In a panel meter's movement, the coil's current leaves through a hair-thin 0.1 mm pigtail and must pass to an insulated lead 0.9 mm across. The joint sits on the flat front face of a metal bridge, 13.6 mm long and 7.2 mm wide, round an M2 screw at its centre. A nut with a 4 mm shoulder clamps the part there. A ring of 7.2 mm diameter turns a few degrees directly on top of it, so the joints must lie outside that ring and within the bridge's length. The current is about 10 mA; 30,000 a year.

The part is a ring with one tab, made in a progressive die from 0.3 mm brass and tinned, so that both wires solder quickly.

The ring is 6.4 mm across, within the bridge's width, and has a 2.2 mm hole for the M2 screw. Its flat face lets the part above it turn. The tab is 2.4 mm wide and runs along the bridge. It turns up with its inner face 5.5 mm from the centre, 1.9 mm outside the moving ring and still within the bridge's half length of 6.8 mm.

The lead lies on the flat of the tab. The pigtail goes to the upright, which is 1.8 mm high. The bend's inner radius equals the thickness, which brass strip takes without cracking.

The part in OpenSCAD (millimetres):

```openscad
// Solder tag.

$fn = 96;

M2_FIT = 2.2;
STRIP_T = 0.3;
TAG_D = 6.4;
TAG_W = 2.4;
TAG_REACH = 5.5;
TAG_H = 1.8;

eps = 0.01;

function arc(c, r, from, to, steps = $fn / 4) =
    [for (i = [0 : steps])
        let (a = from + (to - from) * i / steps)
        c + r * [cos(a), sin(a)]];

// A tab along +y, bent up at an inner radius of one thickness; its inner face lies at reach.
module upturn(width, t, reach, height) {
    y = reach - t;
    z = 2 * t;  // centre of the bend
    rotate([90, 0, 90])
        linear_extrude(width, center = true)
            polygon(concat(
                [[y - eps, 0]],  // runs into the flat strip
                arc([y, z], 2 * t, -90, 0),
                [[reach + t, height], [reach, height]],
                arc([y, z], t, 0, -90),
                [[y - eps, t]]
            ));
}

module piece() {
    linear_extrude(STRIP_T)
        difference() {
            union() {
                circle(d = TAG_D);
                translate([-TAG_W / 2, 0])
                    square([TAG_W, TAG_REACH - STRIP_T]);
            }
            circle(d = M2_FIT);
        }
    upturn(TAG_W, STRIP_T, TAG_REACH, TAG_H);
}

piece();
```
